- One of four seats on which a robot arm's cast foot is bolted down and located.
- It is welded to a steel floor plate 20 mm thick. All distances are from the plate's centre.
- Two M30 bolts, class 12.9, lie 460 mm out and 228 mm apart. They reach 41 mm below the foot's sole.
- A Ø20 dowel, midway between the bolts and 470 mm out, brings the foot back to its place. Only two of the four seats receive one.
- The sole is 312 mm long, and all four seats must lie in one plane.
- Tilt pulls up to 35 kN on a bolt, besides its tightening.
- Room: 190 mm to either side of the middle, for the anchors' washers; the plate ends 555 mm out.
- Needed: 480 a year.

A plain block does this: S355 flat bar 150 x 50, sawn to 350 mm and milled to 148 wide and 46 high. The steel matches the plate and welds well, but at this thickness it is preheated to about 100 °C, so that it doesn't crack beside the weld.

The height comes from the bolts. They reach 41 mm down, so 46 mm holds all of that thread, more than one diameter of M30, and the tapped holes go right through. The plate closes them from below, so the drill's full diameter runs 10 mm on into it, which makes room for the tap's lead. The drill's point then ends 18 mm down in the plate's 20.

The block's centre is 452 mm out, which puts the threads 8 mm and the dowel hole 18 mm outward of its middle. The dowel hole is reamed Ø20 and 26 mm deep. All four blocks get one, so they are alike and can go on any side.

Only the underside and the long sides are milled before welding, and 3 mm are left on the top. The tops are faced, drilled, tapped and reamed once all four are on the plate, in one set-up. If they were finished first, weld shrinkage would tilt them and shift the holes.

CAD program (CadQuery, mm):

```python
"""Foot pad. Its origin is the middle of its underside, 452 out from the plate's centre; y points outward and z up."""

import math
import cadquery as cq

DRILL_POINT = 118

FOOT_PAD, FOOT_PAD_AT = (350, 148, 46), 452
FOOT_BOLT = 30
FOOT_BOLT_AT = 460
FOOT_BOLT_PITCH = 228
FOOT_DOWEL, FOOT_DOWEL_AT, FOOT_DOWEL_SEAT = (20, 70), 470, 26  # two are driven in from above, and bring the robot back to its place

block = (
    cq.Workplane("XY")
    .box(*FOOT_PAD, centered=(True, True, False))
    .faces(">Z")
    .workplane(origin=(0, FOOT_BOLT_AT - FOOT_PAD_AT, 0))
    .pushPoints([(-FOOT_BOLT_PITCH / 2, 0), (FOOT_BOLT_PITCH / 2, 0)])
    .hole(FOOT_BOLT)
)

r = FOOT_DOWEL[0] / 2
point = r / math.tan(math.radians(DRILL_POINT / 2))
dowel_hole = (
    cq.Workplane("XZ", origin=(0, FOOT_DOWEL_AT - FOOT_PAD_AT, FOOT_PAD[2]))
    .polyline([(0, 0), (r, 0), (r, -FOOT_DOWEL_SEAT), (0, -FOOT_DOWEL_SEAT - point)])
    .close()
    .revolve(360, (0, 0, 0), (0, 1, 0))
)

result = block.cut(dowel_hole)
```
